This is the reference body of a hand-held depth micrometer. It rests on the work while a measuring rod goes down through it. Heights are from the sole, on the rod's axis.

- Rod: 4.46 mm diameter, square to the sole, at most 0.05 mm of play. It is pushed in from below and drawn out again. Its top 20.5 mm sit in a 4.5 mm socket in the spindle, which keeps it upright.
- The rod carries a split wire ring, 4.7 mm across when free, which the hole must close in both directions.
- Spindle: 7.36 mm diameter, turning on the same axis, comes down to 4.0 mm.
- Stem: spigot 11.96 mm diameter and 9.5 mm long, below a 16.2 mm shoulder that rests at 16.5 mm. It must stand fast under a 100 N pull without straining the sole.
- Span an 80 mm opening with 5 mm of support at each side.
- Stand between shoulders 20 mm apart.
- At most 160 g; sole 56 HRC or harder.
- 3,000 a year.

The sole must stay flat and hard, so I mill the base from O1 flat bar, drill, ream and harden it, then grind it. The rod guide is reamed to 4.48 mm and honed to between 4.50 and 4.51 mm after hardening, because a hole that is only drilled would give the rod more than 0.05 mm of play. At 101.6 × 17 mm it leaves 10.8 mm of support beside an 80 mm opening.

Only the centre needs the full 16.5 mm. A plain block would weigh about 213 g; wings 10.5 mm high bring it to 145 g. They meet the centre in a 16 mm radius, which suits a large cutter.

The spindle comes down to 4.0 mm, so its 8 mm well stops at 3.7 mm. That leaves a 4.5 mm rod guide with about 2 mm of straight bore. Both ends open to 5.1 mm at a 20° slope, which closes the ring either way.

The 12 mm stem seat gives 0.04 mm of play for retaining compound, because a press fit would bend the sole. It is 10.5 mm deep, so the shoulder lands before the spigot bottoms. Walls of 2.5 mm remain beside it.

The part in CadQuery (millimetres):

```python
"""Base."""

from math import acos, radians, sin, tan
import cadquery as cq

EDGE = 0.3
BASE_L, BASE_W, BASE_H = 101.6, 17, 16.5
WING_H, CROWN_L, SWEEP_R = 10.5, 17.5, 16
GUIDE_D = 4.5
SWEEP_X = CROWN_L / 2 + SWEEP_R * sin(acos(1 - (BASE_H - WING_H) / SWEEP_R))
WELL_D, WELL_Z, SEAT_D, SEAT_Z = 8, 3.7, 12, 6  # room for the spindle, and the stem's seat
LEAD_IN = 0.5  # for the stem
MOUTH_D, MOUTH_SLOPE = 5.1, 20  # at both ends of the guide, to close the rod's ring
MOUTH_L = (MOUTH_D - GUIDE_D) / 2 / tan(radians(MOUTH_SLOPE))
GUIDE = [(MOUTH_D, 0), (GUIDE_D, MOUTH_L), (GUIDE_D, WELL_Z - MOUTH_L), (MOUTH_D, WELL_Z)]


def section(*points):
    """Half the section of a turned piece, from (diameter, height) points."""
    return cq.Workplane("XZ").polyline([(d / 2, z) for d, z in points]).close()


def drill_point(d, angle=140):
    return d / 2 / tan(radians(angle / 2))


base = (
    cq.Workplane("XZ")
    .hLineTo(BASE_L / 2)
    .threePointArc(
        (BASE_L / 2 - WING_H + WING_H * sin(radians(45)), WING_H * sin(radians(45))),
        (BASE_L / 2 - WING_H, WING_H),
    )
    .hLineTo(SWEEP_X)
    .tangentArcPoint((CROWN_L / 2, BASE_H), relative=False)
    .hLineTo(0)
    .mirrorY()
    .extrude(BASE_W / 2, both=True)
    .faces("|Y").edges().chamfer(EDGE)
)
bore = section(
    (0, 0), *GUIDE, (WELL_D, WELL_Z), (WELL_D, SEAT_Z - drill_point(SEAT_D - WELL_D)), (SEAT_D, SEAT_Z),
    (SEAT_D, BASE_H - LEAD_IN), (SEAT_D + 2 * LEAD_IN, BASE_H), (0, BASE_H),
).revolve(360, (0, 0), (0, 1))

result = base.cut(bore)
```
